An open cab, without glass, for a toy tractor. Datum: centre plane, y rearward from the middle of the body's two slots, z from the cab floor, in mm.

- Floor 1.4 thick, with slots at x 19.4 to 21.9 each side, 9.2 long, and 2.9 holes at (±19.8, 8.2) for 2.6 x 8 screws from below. The chassis's top lies under it at z -3.5, with an opening for a tab each side, at x 18 to 22.5 and y -5.5 to 5.
- The bonnet ends at y -18 and is 18 high there; above it is free. A back wall starts at y 11.3. Seat and consoles stay within x ±17.
- The roof sits at z 46. It has four 2.28 pegs, at (±8, -24.2), 3 long, and (±20.5, 8.4), 5.6 long. Two hooks, 10 long and centred on y -7, catch outward under a rail 4 deep whose inner face is at x 20.
- 30 N down on the roof; the child also lifts the toy by the cab.
- It should look like a real cab, with mirrors.
- Number needed: 100,000 a year.

The cab is both a handle and the roof's support, so it has to resist lifting as well as pressing. I mould it in black PP with walls of about 2.1 mm in front and 2.5 to 3 mm at the sides, thicker than a plain cover, because slim pillars must fill and carry the hand.

Two tabs pass through the floor's slots and catch under it with 0.6 mm barbs. The barbs point inward, so a hand that squeezes the cab pushes them further under the floor. Screws into bosses in the rear pillars hold it against a hard pull; each has 6.6 mm in the plastic.

The front leans back from roof to floor, clear of the bonnet. The inside widens upward so that the core can leave. Windscreen and mirrors are formed by a front slide, the doors by one each side. The door openings leave a top rail 4 mm deep for the roof's hooks. Holes of 2.2 mm grip the roof's 2.28 mm pegs.

CAD program (CadQuery, mm):

```python
"""Cab frame. Here y counts from the front axle and z from the ground; the brief's datum lies at y 40, z 57."""

from math import radians, tan
import cadquery as cq

WALL = 1.4
DRAFT = 1
FINE_DRAFT = 0.6
FAR = 250
LATCH = 0.15
SCREW_LONG = 8
PILOT_D = 2.1
BOSS_D = 5.4
FLOOR = 57
CAB_X, CAB_WALL, CAB_TOP, CAB_REAR = 22.5, 2.2, 103, 51
CAB_FRONT = [(31, FLOOR), (16.5, CAB_TOP)]
MIRROR_Y, VISOR_Z, DOOR_TOP = (20, 23), 99, 99
TAB_X, TAB_Y, TAB_W, BARB, CAB_SCREWS = 19.5, 40, 9, 0.6, [(-19.8, 48.2), (19.8, 48.2)]
ROOF_PEGS, PEG_D = [(-8, 15.8, 3.2), (8, 15.8, 3.2), (-20.5, 48.4, 5.8), (20.5, 48.4, 5.8)], 2.2  # place and depth; the rear ones enter just as the hooks begin to bend


def outline(corners):
    """The face inside these corners, each rounded by its third number."""
    sketch = cq.Sketch().polygon([c[:2] for c in corners + corners[:1]])
    for x, y, *r in corners:
        if any(r):
            sketch = sketch.reset().vertices(cq.selectors.NearestToPointSelector((x, y, 0))).fillet(r[0])
    return sketch.reset()


def rect(x0, x1, y0, y1, r=0):
    return [(x0, y0, r), (x1, y0, r), (x1, y1, r), (x0, y1, r)]


def paired(half):
    """A plan from its right half."""
    return half + [(-c[0], *c[1:]) for c in half[::-1]]


def twin(shape):
    """A shape and its mirror image on the other side."""
    return shape.union(shape.mirror("YZ"))


def across(corners, x0, x1):
    """A side view carried from x0 to x1."""
    return cq.Workplane("YZ", origin=(x0, 0, 0)).placeSketch(outline(corners)).extrude(x1 - x0)


def along(corners, y0, y1):
    """A front view (x, z) carried from y0 to y1."""
    return cq.Workplane("XZ", origin=(0, y0, 0)).placeSketch(outline(corners)).extrude(y0 - y1)


def upright(plan, z0, z1, angle=DRAFT):
    """A plan at z0 carried up or down to z1, narrowing by its draft."""
    return cq.Workplane("XY", origin=(0, 0, z0)).placeSketch(outline(plan)).extrude(z1 - z0, taper=angle)


def peg(x, y, z0, z1, d, angle=DRAFT):
    """A round boss from z0 to z1, narrowing by its draft."""
    high = z1 - z0
    cone = cq.Solid.makeCone(d / 2, d / 2 - high * tan(radians(angle)), high, cq.Vector(x, y, z0), cq.Vector(0, 0, 1))
    return cq.Workplane(obj=cone)


def cab_room():
    """The inside of the cab, which widens upward; it is narrower between the rear pillars."""
    (y0, z0), (y1, z1) = CAB_FRONT
    x = CAB_X - CAB_WALL - 0.3
    room = upright(rect(-x, x, 0, 45.5), z1, z0, FINE_DRAFT).union(
        upright(rect(1.4 - x, x - 1.4, 0, FAR), z1, z0, FINE_DRAFT))
    return across([(y0 + CAB_WALL, z0), (y1 + CAB_WALL, z1), (FAR, z1), (FAR, z0)], -FAR, FAR).intersect(room)


def behind_mirror():
    """What the draft takes off a mirror's back."""
    return (
        cq.Workplane("XY")
        .box(FAR, 5, 25, centered=False)
        .rotate((0, 0, 0), (0, 0, 1), -DRAFT)
        .translate((CAB_X, MIRROR_Y[1], 84))
    )


cab = across([*CAB_FRONT, (CAB_REAR - 0.2, CAB_TOP), (CAB_REAR + 0.2, FLOOR)], -CAB_X, CAB_X)

# windscreen with a grab rail on each pillar, and door windows
rails = twin(along(rect(10, 22, 73.5, 88, 2), 0, 40).cut(along(rect(12, 23, 75.5, 86, 0.5), 0, 40)))
door_window = across([(33, 65), (23.4, DOOR_TOP, 2.5), (42, DOOR_TOP, 2), (44.5, 82, 30), (43.5, 65)], 19, FAR)
cab = (
    cab
    .cut(along(rect(-18, 18, 63, VISOR_Z - 1, 1), 0, 40).cut(rails))
    .cut(door_window)
    .cut(door_window.mirror("YZ"))
)

# visor with two lamps
visor = upright(paired([(21.5, 19.5), (21.5, 14.8), (9, 11, 25)]), CAB_TOP, VISOR_Z).intersect(
    across([(5, VISOR_Z + 0.3), (25, VISOR_Z), (25, CAB_TOP), (5, CAB_TOP)], -FAR, FAR))
cab = cab.union(visor).union(twin(along(rect(13, 17, VISOR_Z - 2.5, VISOR_Z + 1, 1.2), 17, 22)))
cab = cab.cut(cab_room())

# sunk front panel
cab = cab.cut(
    along(rect(-17, 17, FLOOR + 1.5, 62), 0, 40)
    .cut(across([*[(y + 0.4, z) for y, z in CAB_FRONT], (FAR, CAB_TOP), (FAR, FLOOR)], -FAR, FAR))
)

# mirrors on two stays, side lamps, door handles and hinge strips
stay_y = MIRROR_Y[0] + 0.5, MIRROR_Y[1]
mirror_head = (
    along(rect(31, 37, 84.5, 95.5, 1.2), *MIRROR_Y)
    .union(along([(22, 97), (22, 101), (34, 98.3), (34.5, 94), (32.5, 94), (32, 96.5), (26, 97.8)], *stay_y))
    .union(along([(22, 86.5), (22, 90), (32, 90), (32, 88), (26, 88)], *stay_y))
    .cut(behind_mirror())
)
for fitting in (
    mirror_head,
    along(rect(20.8, 26.5, 68, 72, 1.5), 25, 28),
    across(rect(45.5, 47.5, 80, 89, 0.8), CAB_X, CAB_X + 0.8),
    across(rect(49, 50.3, FLOOR + 1, CAB_TOP - 1), CAB_X, CAB_X + 0.5),
):
    cab = cab.union(twin(fitting))

# tabs barbed inward, so that a grip on the cab tightens them, screw bosses in the rear pillars, and holes for the roof's pegs
x, catch = TAB_X, FLOOR - WALL - LATCH
cab = cab.union(twin(along(
    [(x + 1.4, FLOOR), (x, FLOOR), (x, catch), (x - 0.1 - BARB, catch), (x + 0.4, catch - 3), (x + 1.3, catch - 3)],
    TAB_Y - TAB_W / 2, TAB_Y + TAB_W / 2)))
for at in CAB_SCREWS:
    cab = cab.union(peg(*at, FLOOR, FLOOR + SCREW_LONG, BOSS_D - 0.2))
    cab = cab.cut(peg(*at, FLOOR, FLOOR + SCREW_LONG - WALL + 0.6, PILOT_D, FINE_DRAFT))
for px, py, deep in ROOF_PEGS:
    cab = cab.cut(cq.Workplane("XY", origin=(px, py, CAB_TOP)).circle(PEG_D / 2).extrude(-deep))

result = cab
```
